A robot's arm slides 300 mm across its carriage, pushed by a pinion with 30 teeth of module 2, 20 degree pressure angle, 19.53 degree right-hand helix and 63.66 mm pitch diameter; the arm needs the matching toothed part, 120 a year. It sits on a flat steel seat with five M6 threads at 100 mm pitch, 13 mm behind the pitch line, and the pinion's teeth span from 2 to 28 mm above that seat. Peak force is 4.3 kN either way, the mesh must be adjustable when it is fitted, and agent mist reaches it.

Travel takes 300 mm of teeth. A 500 mm length leaves 100 mm beyond the pinion at each end, so the mesh is always full, and holds exactly 75 teeth at the helical pitch of 6.667 mm.

I start from ground 24 mm square bar in C45, which is stronger than mild steel at the tooth roots, and cut the helical teeth into one side. On its seat, 22 mm of its height meets the pinion. Agent mist would rust bare C45, so the finished rack is blackened and oiled, and its teeth are kept greased.

Five 7 mm holes take the M6 screws with 0.5 mm of play all round, and within that play the rack is set to the pinion. Friction then holds it, so its underside and the seat are degreased before it is screwed down: at about 1,350 N a screw, five hold 6.7 kN against 4.3. The heads sink 7 mm into 11 mm counterbores, clear of anything passing, and 5 mm of metal remains between counterbore and tooth root.

The part in build123d (millimetres):

```python
"""Short rack."""

import math
from build123d import *

UP = (0, 0, 1)


def grid(xs, ys):
    return [(x, y) for x in xs for y in ys]


def pair(half, middle=0):
    return (middle - half, middle + half)


def row(count, pitch, middle=0):
    return [middle + (k - (count - 1) / 2) * pitch for k in range(count)]


def sin(degrees):
    return math.sin(math.radians(degrees))


def cos(degrees):
    return math.cos(math.radians(degrees))


def tan(degrees):
    return math.tan(math.radians(degrees))


MODULE = 2
RACK_PITCH = 20 / 3
PRESSURE_ANGLE = 20
HELIX = math.degrees(math.acos(math.pi * MODULE / RACK_PITCH))  # 19.53 degrees
FLANK = tan(PRESSURE_ANGLE) / cos(HELIX)  # slope of a flank in the plane of the pinion
RACK = 24
SHORT_RACK = 500
RACK_HOLE, RACK_HOLE_X, RACK_HOLE_PITCH, RACK_SINK = 7, 13, 100, 7
HANGING = (Align.CENTER, Align.CENTER, Align.MAX)


def spots(way, level, points):
    """Places on the face that looks along way at that level; points give the two other coordinates."""
    k = [abs(v) for v in way].index(1)
    return [Plane((*p[:k], level, *p[k:]), z_dir=way).location for p in points]


def block(xs, ys, zs, mode=Mode.ADD):
    with Locations((sum(xs) / 2, sum(ys) / 2, sum(zs) / 2)):
        Box(*(abs(b - a) for a, b in (xs, ys, zs)), mode=mode)


def holes(way, level, points, d, depth):
    with Locations(*spots(way, level, points)):
        Cylinder(d / 2, depth, align=HANGING, mode=Mode.SUBTRACT)


def outline(points, radius=0):
    """A closed polygon that faces up; a radius, if given, rounds all its corners."""
    turning = sum(a[0] * b[1] - a[1] * b[0] for a, b in zip(points, [*points[1:], points[0]]))
    with BuildSketch() as sketch:
        Polygon(*(points if turning > 0 else points[::-1]), align=None)
        if radius:
            fillet(sketch.vertices(), radius)
    return sketch.sketch


def rack_screws(length):
    return row(length // RACK_HOLE_PITCH, RACK_HOLE_PITCH)


length = SHORT_RACK

deep = 1.25 * MODULE
gap = [(-deep, RACK_PITCH / 4 + deep * FLANK), (deep, RACK_PITCH / 4 - deep * FLANK)]
with BuildPart() as bar:
    block((-MODULE, RACK - MODULE), pair(length / 2), (0, RACK))
    holes(UP, RACK, grid([RACK_HOLE_X], rack_screws(length)), RACK_HOLE, RACK)
    holes(UP, RACK, grid([RACK_HOLE_X], rack_screws(length)), 11, RACK_SINK)
    with BuildSketch():
        with GridLocations(1, RACK_PITCH, 1, 2 * round(length / RACK_PITCH / 2) + 3):
            add(outline([*gap, *[(x, -y) for x, y in gap[::-1]]]))
    extrude(amount=RACK / cos(HELIX), dir=(0, sin(HELIX), cos(HELIX)), mode=Mode.SUBTRACT)

result = bar.part
```
